A clamp's M8 spindle stands upright in a long open loop of steel strip and is pinched by two nuts, above and below. One of these parts goes under each nut: 12,000 a year.

1. The loop is 8.5 mm wide inside, 13.5 mm outside and 13 mm deep.
2. The nuts are 13 mm across flats.
3. The spindle can be set anywhere along the loop, so the part must slide with it when the nuts are slack.
4. The spindle may be pushed up with 735 N, which tends to force the loop's two sides apart.
5. The part must not turn while its nut is tightened.
6. The lower and upper parts must not meet.

The nut would bear on little more than 2 mm of strip at each side, so the part first has to bridge the loop. A flat washer would do that but would turn with the nut and let the sides spread. I bend down a flange at each side instead.

The flanges stand 0.4 mm off the strip: free to slide when slack, close enough to stop turning and to catch the loop if it opens. They reach 4.3 mm down its sides, so two facing washers leave over 4 mm between them on the 13 mm depth.

The sheet is 1.2 mm DC01, soft enough for an inside bend of 0.6 mm. A progressive die makes both flanges at one station, and the part is zinc plated. The hole is 8.4 mm. The flanges are 16 mm long, and the top bulges to 20 mm along the loop to spread the nut's load.

The part in CadQuery (millimetres):

```python
"""Flanged washer."""

import cadquery as cq

M5, M6, M8 = 5, 6, 8
CLEAR = {M5: 5.5, M6: 6.6, M8: 8.4}  # ISO 273 clearance holes
SHEET = 2.5
BEND_R = 3
LOOP_W = 2 * BEND_R + SHEET  # the nose is two quarter bends with a short flat between
SADDLE_T, SADDLE_L, SADDLE_D, SADDLE_H = 1.2, 16, 20, 5.5
SADDLE_R, SADDLE_PLAY = SADDLE_T / 2, 0.4  # the flanges keep the washer from turning and the loop from spreading

inside_w = LOOP_W + 2 * (SHEET + SADDLE_PLAY)
base = cq.Workplane("XY", origin=(0, 0, SADDLE_T - SADDLE_H))


def block(width, height, radius):
    """A block along X, standing on the flange ends, with its two long top edges rounded."""
    return (
        base.box(2 * SADDLE_D, width, height, centered=(True, True, False))
        .edges("|X and >Z")
        .fillet(radius)
    )


def saddle_plan(width):
    return (
        base.circle(SADDLE_D / 2)
        .extrude(SADDLE_H)
        .union(base.rect(SADDLE_L, width).extrude(SADDLE_H))
        .cut(base.circle(CLEAR[M8] / 2).extrude(SADDLE_H))
    )


washer = (
    block(inside_w + 2 * SADDLE_T, SADDLE_H, SADDLE_R + SADDLE_T)
    .cut(block(inside_w, SADDLE_H - SADDLE_T, SADDLE_R))
    .intersect(saddle_plan(2 * SADDLE_D))
)

result = washer
```
